Three motor leads, each 1.8 mm thick, lie side by side along the top of a drone's arm, 5.5 mm wide in all. They need protection from grit, branches and stray propellers. The arm is flat on top and 9.6 mm wide. Measured from the motor's axis, the turning motor reaches 14.5 mm and the body's plates begin at 75 mm; the leads rise from the arm at both ends. Pilots must be able to take the part off and put it back when they change an arm, without unsoldering anything. Each craft has four, which makes 6,000 a year.

The section is the same all along, so a polycarbonate channel is extruded and sawn to length, with no mould. Polycarbonate takes knocks without splintering.

The channel is 9.2 mm wide, 0.2 mm inside each edge of the arm, and 3.9 mm high with 1 mm walls. Inside it is 7.2 mm wide at the foot and 2.9 mm high, so the leads lie loose. The sides lean in by 0.6 mm and the top corners are rounded, so that branches slide off. The open underside drops over leads that are already soldered, and the two 1 mm feet stand on double-sided tape, which peels.

A length of 50 mm, from 21 to 71 mm off the motor's axis, leaves both ends free for the leads to rise.

The model, in OpenSCAD:

```openscad
// Wire cover. x runs toward the motor from the end nearest the body, 71 mm off the motor's axis; z is up from the foot.

$fn = 96;

COVER_L = 50;
COVER_W = 9.2;
COVER_H = 3.9;
COVER_WALL = 1;

eps = 0.01;

// A flat-topped arch whose sides lean in by lean over its height, with its top corners rounded.
// Its sides run on below y = 0 by below.
module arch(half, lean, height, radius, below = 0) {
    slope = lean / height;
    foot = half + slope * below;
    centre = half - slope * (height - radius) - radius * sqrt(1 + slope * slope);
    hull() {
        polygon([[-foot, -below], [foot, -below], [0, height - radius]]);
        for (side = [-1, 1])
            translate([side * centre, height - radius])
                circle(r = radius);
    }
}

module cover_section() {
    half = COVER_W / 2;
    lean = 0.6;
    difference() {
        arch(half, lean, COVER_H, 1.5);
        arch(half - COVER_WALL, 0.4, COVER_H - COVER_WALL, 0.5, below = eps);
    }
}

module cover() {
    rotate([90, 0, 90])
        linear_extrude(height = COVER_L)
            cover_section();
}

cover();
```
